Under a simulator's turntable, the inner shaft of a slip ring must be kept from turning, though it may float a little. Take the turning axis as x = 0 and the underside of a fixed 50 mm base tube as height 0. The tube, centred at x = −260, has two M6 threads there at y = ±16. The shaft is 44 mm thick with flats 36 mm apart, facing ±y, from 34 to 74 mm below. A pulley with its belt turns in between: radius 185 mm, lower rim 46 mm below. The same piece holds an M12 × 1 sensor, 45 mm long, at x = −95, looking up at the pulley's web 18 mm below height 0, with a 1 mm gap. Allow 5 N m of drag. Four are needed a year.

The arm has to start at the tube, drop past the pulley and run in beneath it, which makes it a Z. I laser cut it from 4 mm S235, 60 mm wide, and bend it twice. The upright part stands at x = −208, about 21 mm outside the belt. The lower blade's top is 50 mm below the tube, 4 mm under the pulley's rim.

The blade ends in an open fork, 36.2 mm wide. It stops the flats from turning but lets the shaft slide along x, so an error of alignment that way doesn't load the slip ring's bearings. At 5 N m the flats' corners press with 5 / 0.025 = 200 N on tines 12 mm wide. That bends them to about 80 MPa.

The sensor screws into a tapped hole in the blade, and its fine thread sets the gap. Two 6.6 mm holes take the M6 screws. Zinc plating is enough indoors.

CAD program (build123d, mm):

```python
"""Torque arm. The tube's underside, height 0 in the brief, is at z = FRAME_Z = 170 here."""

from build123d import *

CLEAR = {3: 3.4, 4: 4.5, 6: 6.6, 8: 9, 10: 11, 12: 13.5, 16: 17.5, 20: 20.5}
EDGE_BREAK = 0.3  # the edges of outline and fork are chamfered on both sides, before plating
TUBE = 50
FRAME_Z = 170
BEAM_AT = 260  # from the turning axis to the middle of the base tube, toward -x
TORQUE_ARM_T, TORQUE_ARM_W, TORQUE_ARM_Z, TORQUE_ARM_STEP = 4, 60, 118, -208
TORQUE_ARM_SCREWS = (-16, 16)
INDEX_AT = -95
SLIP_SHAFT = 44
SLIP_FLATS = 36
SKIN = 2
HIGH = (Align.CENTER, Align.CENTER, Align.MAX)


def on_top(points, z):
    return [Pos(x, y, z) for x, y in points]


def outline(corners, plane=Plane.XY):
    """A sketch through corners (x, y) or (x, y, radius)."""
    with BuildSketch(plane) as sketch:
        Polygon(*[c[:2] for c in corners], align=None)
        for x, y, radius in (c for c in corners if len(c) == 3):
            fillet(sketch.vertices().sort_by_distance((x, y, 0))[0], radius)
    return sketch.sketch


def holes(places, diameter, depth):
    with Locations(*places):
        Cylinder(diameter / 2, depth, align=HIGH, mode=Mode.SUBTRACT)


def slots(places, length, width, z0, z1, turn=0):
    with BuildSketch(Plane.XY.offset(z0)) as sketch:
        with Locations(*places):
            SlotOverall(length, width, rotation=turn)
    extrude(sketch.sketch, z1 - z0, mode=Mode.SUBTRACT)


def break_edges(sheet, size, thickness=SKIN):
    """Chamfers the square edges along each cut of a sheet or tube; a size of 0 leaves it as cut."""
    normals = {}
    for face in sheet.faces():
        for edge in face.edges():
            across = edge.geom_type == GeomType.LINE and min(abs(edge.length - land) for land in (thickness, thickness - 2 * size)) < 0.01
            if not across:
                normals.setdefault(edge, []).append(face.normal_at(edge @ 0.5))
    if size:
        chamfer([edge for edge, sides in normals.items() if abs(sides[0].dot(sides[-1])) < 0.01], size)


def moved_left(points, distance):
    """An open line of points, moved square to itself."""
    ways = [(Vector(*b) - Vector(*a)).normalized() for a, b in zip(points, points[1:])]
    lefts = [Vector(-w.Y, w.X) for w in (ways[0], *ways, ways[-1])]
    shifts = [(a + b) * (distance / (1 + a.dot(b))) for a, b in zip(lefts, lefts[1:])]
    return [(x + s.X, y + s.Y) for (x, y), s in zip(points, shifts)]


def bent_section(points, thickness, radius, plane):
    """Section of a bent sheet about its middle line, with that inner radius."""
    turns = [(Vector(*b) - Vector(*a)).cross(Vector(*c) - Vector(*b)).Z for a, b, c in zip(points, points[1:], points[2:])]
    faces = []
    for side in (1, -1):
        line = moved_left(points, side * thickness / 2)
        faces.append([line[0], *((*p, radius + thickness * (turn * side < 0)) for p, turn in zip(line[1:-1], turns)), line[-1]])
    return outline(faces[1] + faces[0][::-1], plane)


edge_break = EDGE_BREAK

top = FRAME_Z - TORQUE_ARM_T / 2
line = [(-BEAM_AT - TUBE / 2, top), (TORQUE_ARM_STEP, top), (TORQUE_ARM_STEP, TORQUE_ARM_Z), (SLIP_SHAFT / 2, TORQUE_ARM_Z)]
blade = TORQUE_ARM_Z + TORQUE_ARM_T / 2
with BuildPart() as arm:
    extrude(bent_section(line, TORQUE_ARM_T, TORQUE_ARM_T, Plane.XZ), TORQUE_ARM_W / 2, both=True)
    slots([(0, 0)], 4 * SLIP_FLATS / 2 + 12, SLIP_FLATS + 0.2, blade - TORQUE_ARM_T, blade)  # the fork lets the shaft float
    break_edges(arm, edge_break, TORQUE_ARM_T)
    holes(on_top([(-BEAM_AT, y) for y in TORQUE_ARM_SCREWS], FRAME_Z), CLEAR[6], TORQUE_ARM_T)
    holes(on_top([(INDEX_AT, 0)], blade), 12, TORQUE_ARM_T)

result = arm.part
```
